One of three jaws, 120° apart, that close on drill shanks from 1.5 to 13 mm has to slide in an 8.4 mm bore at 15° to the chuck's axis, crossing the nose face (datum) 2.3 mm out. A nut from 27.5 to 35.4 mm behind the datum drives it with 1,700 N through a right-hand conical thread: 1.5 mm pitch, 30° between flanks, 15° cone, pitch radius 11.97 mm at 27.5 mm, teeth 1.05 mm thick at the root and 1 mm deep, and groove centres at 27.14 mm plus whole pitches when the jaws stand 0.9 mm apart. The nut's front floor, at 27.5 mm inside a 28.1 mm counterbore, must stop the jaw at 13.2 mm opening, where its tail has to stay inside a sleeve 40.1 mm in bore and closed at 55.3 mm; the shank presses back with 3.4 kN, and 100,000 are needed a year.

Hard shanks and a sliding thread both wear this piece, so it is 42CrMo4, cut from ground rod, milled, hardened and ground. A round 8.37 mm section fits the bore with 0.03 mm of play.

The gripping land is parallel to the chuck's axis, about 1 mm wide and 19.8 mm long. Its flanks stand at 120°, so three jaws can close to 0.6 mm.

The teeth are cut with the jaw set 3 mm further out. Their curvature then runs from about 9 to 16 mm in radius, either side of the nut's 12 to 14 mm. The flank that takes the load is square to the jaw.

Ahead of the teeth are a 2 mm run-out for the tool and a step. The step meets the nut's floor at 13.2 mm opening. The last tooth is topped at 13.2 mm radius, which leaves about 0.7 mm to the sleeve's bore when open.

CAD program (build123d, mm):

```python
"""Jaw 1."""

from math import cos, radians, tan
from build123d import *

CAPACITY, JAWS = 13, 3
LEAD_IN = 0.5
BODY_L = 61
JAW_BORE_D, JAW_PLAY, JAW_ANGLE = 8.4, 0.03, 15
JAW_AXIS_R = 2.3  # where a jaw's axis crosses the nose face
TIP_Z, TIP_D = -10.5, 7  # the tips' flat, inside their chamfer
SHUT_D, GRIP_D, OPEN_D = 0.6, 0.9, CAPACITY + 0.2  # between the lands: shut, as drawn, open
JAW_END_Z, JAW_END_R = 31.6, 13.2  # the last tooth is topped to clear the sleeve
RELIEF_W = 2  # the thread's run-out
FIXTURE_R = 3  # the teeth are cut on a part-open set of jaws, this much further out
PITCH, PITCH_R, ADDENDUM, DEDENDUM = 1.5, 4.6, 0.35, 0.65  # PITCH_R: the pitch cone at the nose face
THREAD_ANGLE = 2 * JAW_ANGLE
JAW_GROOVE_W = 0.6
NUT_FRONT = 27.5  # the thread starts behind a counterbore that takes the open jaws' round backs
NUT_TURN = 87  # degrees from jaw 1 to where a groove of the nut is centred on its front floor
SLEEVE_D = 42.5
SLOPE = tan(radians(JAW_ANGLE))
SHUT, OPEN = ((d - GRIP_D) / 2 / SLOPE for d in (SHUT_D, OPEN_D))  # the jaws' travel along Z
STEP_Z = NUT_FRONT - OPEN  # a jaw's round back bears in the nose up to this step, which meets the nut when the jaws are open
JAW_AXIS = Plane((JAW_AXIS_R, 0, 0), x_dir=(0, 1, 0), z_dir=(SLOPE, 0, 1))
HALF_LAND = SHUT_D / 2 * tan(radians(180 / JAWS))


def pitch_r(z):
    return PITCH_R + z * SLOPE


RELIEF_R = pitch_r(STEP_Z) - DEDENDUM
STEP_R = JAW_AXIS_R + STEP_Z * SLOPE + JAW_BORE_D / 2 / cos(radians(JAW_ANGLE)) - LEAD_IN  # a chamfer beyond it spares the bore and clears the nut's corner
STEP = [(RELIEF_R, STEP_Z), (STEP_R, STEP_Z), (STEP_R + 1, STEP_Z - 1)]
CRESTS = [(JAW_END_R, JAW_END_Z), (JAW_END_R, (JAW_END_R - ADDENDUM - PITCH_R) / SLOPE), (pitch_r(STEP_Z + RELIEF_W) + ADDENDUM, STEP_Z + RELIEF_W)]


def thread_groove(r, z, width, way, start, span):
    """A stretch of the thread's groove whose root passes (r, z) at angle 0; way: 1 opens outward, -1 inward."""
    rise, depth = PITCH * start / 360, 1.4 * (ADDENDUM + DEDENDUM)
    r, z, flare = r + rise * SLOPE, z + rise, width / 2 + depth * tan(radians(THREAD_ANGLE / 2))
    with BuildPart() as groove:
        with BuildLine():
            Helix(PITCH / cos(radians(JAW_ANGLE)), PITCH * span / 360, r, center=(0, 0, z), cone_angle=JAW_ANGLE)
        with BuildSketch(Plane.XZ):
            Polygon((r, z - width / 2), (r, z + width / 2), (r + way * depth, z + flare), (r + way * depth, z - flare), align=None)
        sweep(is_frenet=True)
    return groove.part.rotate(Axis.Z, start)


def jaw_grooves(number):
    """Z of the grooves between a jaw's teeth: between the nut's, and a third of a pitch on for each jaw."""
    between = (1 - SLOPE * tan(radians(THREAD_ANGLE / 2))) / 2
    first = NUT_FRONT + PITCH * (between + (number - 1) / JAWS - NUT_TURN / 360)
    return [z for n in range(-20, 8) if STEP_Z + RELIEF_W - PITCH / 4 < (z := first + n * PITCH) < JAW_END_Z + PITCH / 4]


number = 1

fixture, land, out = Pos(-FIXTURE_R, 0, 0), GRIP_D / 2, SLEEVE_D / 2
grooves = [fixture * thread_groove(FIXTURE_R + pitch_r(z) - DEDENDUM, z, JAW_GROOVE_W, 1, -40, 80) for z in jaw_grooves(number)]
wide = HALF_LAND + (out - land) * tan(radians(180 / JAWS))
with BuildPart() as jaw:
    with Locations(JAW_AXIS):
        Cylinder((JAW_BORE_D - JAW_PLAY) / 2, 2 * BODY_L)
    # gripping land between flanks at 120 degrees, and the tip's chamfer
    with BuildSketch(Plane.XY.offset(TIP_Z)):
        Polygon((land, HALF_LAND), (land, -HALF_LAND), (out, -wide), (out, wide), align=None)
    extrude(amount=JAW_END_Z - TIP_Z, mode=Mode.INTERSECT)
    with BuildSketch(Plane.XZ):
        Polygon((TIP_D / 2, TIP_Z), (TIP_D / 2 + 1, TIP_Z), (TIP_D / 2 + 1, TIP_Z + 1), align=None)
    revolve(axis=Axis.Z, mode=Mode.SUBTRACT)
    # step, run-out and teeth
    with BuildSketch(Plane.XZ):
        Polygon(*STEP, (out, STEP_Z), (out, JAW_END_Z), *CRESTS, (RELIEF_R, STEP_Z + RELIEF_W), align=None)
    revolve(axis=Axis.Z.located(fixture), mode=Mode.SUBTRACT)
    add(grooves, mode=Mode.SUBTRACT)

result = jaw.part
```
